In a small survey quadcopter, four arms meet at a central tower. This plate closes the arm joints from below and carries circuit boards.

- Datum: the tower's axis, with x forward.
- Four arm clamps stand on its upper face, centred at radius 42 mm on the 45 degree diagonals. Each covers 14 mm along the arm by 33 across. It has four M3 screws, 8 mm apart along the arm and 27 across, and a 2.5 mm dowel at its centre.
- The two outer screws of each clamp also hold posts. A long one, under this plate, carries the battery's deck 60 mm below; a short one, on the matching plate above, carries the top deck.
- One board above and one below share M3 studs on a 30.5 mm square. The upper one carries 22.2 V and lies 4 mm from the plate.
- A matching plate closes the clamps 22 mm higher, middle to middle.
- A hard landing pushes each arm up with 32.5 N, acting at radius 232 mm.
- Propeller tips pass 76 mm from the axis.
- Dry air; 100 a year. The shop cuts no carbon laminate.

The plate works as one flange of a shallow beam. A landing bends each arm root with 32.5 N x 190 mm = 6.2 N m. Across 22 mm that is 280 N in the plane of the plate, or about 2.6 MPa at the narrowest section that carries it all, 53 mm of material through a clamp's inner screw holes. Strength therefore doesn't decide the material. Weight and the live board 4 mm away do: phenolic laminate insulates and is half the weight of aluminium. It is routed from 2 mm sheet.

The outline is an octagon, 96 mm across the square faces and 102 across the diagonal ones. That carries the plate 2 mm past the clamps' outer ends, and leaves at least 3.4 mm of material outside every screw hole. The corners have a 3 mm radius.

M3 holes are 3.2 mm. The four dowel holes are 2.6 mm, close enough to place the clamps before the screws are tightened. There is a 22 mm hole in the middle.

CAD program (CadQuery, mm):

```python
"""Lower arm deck."""

from math import cos, radians, sin
import cadquery as cq

M3_CLEAR = 3.2
QUADRANTS = ((1, -1), (-1, -1), (-1, 1), (1, 1))
ARM_ANGLES = (315, 225, 135, 45)  # front right, rear right, rear left, front left
CLAMP_R = 42
CLAMP_PITCH = (8, 27)  # along and across the tube
DOWEL_CLEAR = 2.6
DECK_T, DECK_AF, DECK_DIAGONAL, DECK_CORNER = 2, 96, 102, 3
STACK, DECK_WINDOW = 30.5, 22  # flight stack pattern, M3
STACK_HOLES = [(sx * STACK / 2, sy * STACK / 2) for sx, sy in QUADRANTS]


def polar(r, angle, across=0):
    a = radians(angle)
    return r * cos(a) - across * sin(a), r * sin(a) + across * cos(a)


def mirrored(x, y):
    return [(sx * x, sy * y) for sx, sy in QUADRANTS]


POST_X, POST_Y = polar(CLAMP_R + CLAMP_PITCH[0] / 2, 45, -CLAMP_PITCH[1] / 2)
BOLT_X, BOLT_Y = polar(CLAMP_R - CLAMP_PITCH[0] / 2, 45, -CLAMP_PITCH[1] / 2)
SHORT_POSTS, LONG_POSTS = mirrored(POST_X, POST_Y), mirrored(POST_Y, POST_X)
CLAMP_BOLTS = mirrored(BOLT_X, BOLT_Y) + mirrored(BOLT_Y, BOLT_X)
DOWELS = [polar(CLAMP_R, a) for a in ARM_ANGLES]


def octagon(thickness):
    diamond = (
        cq.Workplane("XY")
        .rect(DECK_DIAGONAL, DECK_DIAGONAL)
        .extrude(thickness)
        .rotate((0, 0, 0), (0, 0, 1), 45)
    )
    return (
        cq.Workplane("XY")
        .rect(DECK_AF, DECK_AF)
        .extrude(thickness)
        .intersect(diamond)
        .edges("|Z")
        .fillet(DECK_CORNER)
    )


result = (
    octagon(DECK_T)
    .faces(">Z")
    .workplane(origin=(0, 0, DECK_T))
    .hole(DECK_WINDOW)
    .pushPoints(SHORT_POSTS + LONG_POSTS + CLAMP_BOLTS + STACK_HOLES)
    .hole(M3_CLEAR)
    .pushPoints(DOWELS)
    .hole(DOWEL_CLEAR)
)
```
